- Key on top of a plug-in unit for a bus duct: it must let the unit go on to the duct one way round only.
- Datum: x forward from the unit's rear wall, y from the middle of the unit, in mm.
- It lies on the flat top panel and is held by M5 screws at x 23, y −76, 0 and 76.
- Two other screws hold the panel itself, at x 9.5, y ±62. Their heads are 9.5 across and 3.7 high, and must stay reachable.
- The duct's face is 12 behind the rear wall. The key bridges that gap from y −44 to 73; its fit is to be proved on the duct.
- Room: the panel is 238 wide, and a padlock bracket begins at x 69.
- Knocks from offering up a 7.8 kg unit by hand; indoors, some drips.
- 1,000 a year.

The key is off-centre, so its place across the duct depends on which way round the unit is. This tongue runs from y −44 to 73, so its middle lies 14.5 mm to one side. Turn the unit round and the tongue lies 29 mm out of place across the duct. It stands 12 mm out of the rear wall, just as far as the duct's face. Whether that stops every wrong approach needs the trial on the duct.

The plate is a flat laser-cut strip of 2 mm DC01, zinc plated. As a separate piece it can be changed after the trial without touching the panel below.

It is 176 mm long, which leaves 12 mm beyond the outer screws. Two holes of 10.5 mm go round the panel's own screw heads with 0.5 mm to spare. The strip therefore lies flat, and the heads stand 1.7 mm above it, where a screwdriver reaches them. Corners are rounded to 1 mm.

CAD program (build123d, mm):

```python
"""Rear plate."""

from build123d import *

THIN = 2
REAR_SCREWS = [(9.5, y) for y in (-62, 62)]
PLATE_SCREWS = [(23, y) for y in (-76, 0, 76)]
CLEAR_M5 = 5.5


def outline(*corners):
    """A face from corners (x, y) or (x, y, radius)."""
    with BuildSketch() as face:
        with BuildLine():
            FilletPolyline([c[:2] for c in corners], radius=[c[2] if c[2:] else 0 for c in corners], close=True)
        make_face()
    return face.sketch


def holes(d, *places):
    with Locations(*places):
        Circle(d / 2, mode=Mode.SUBTRACT)


# Its off-centre tongue keeps the unit from going on the wrong way round
with BuildPart() as plate:
    with BuildSketch():
        add(outline((0, -88, 1), (30, -88, 1), (30, 88, 1), (0, 88, 1), (0, 73, 1), (-12, 73, 1), (-12, -44, 1), (0, -44, 1)))
        holes(CLEAR_M5, *PLATE_SCREWS)
        holes(10.5, *REAR_SCREWS)
    extrude(amount=THIN)

result = plate.part
```
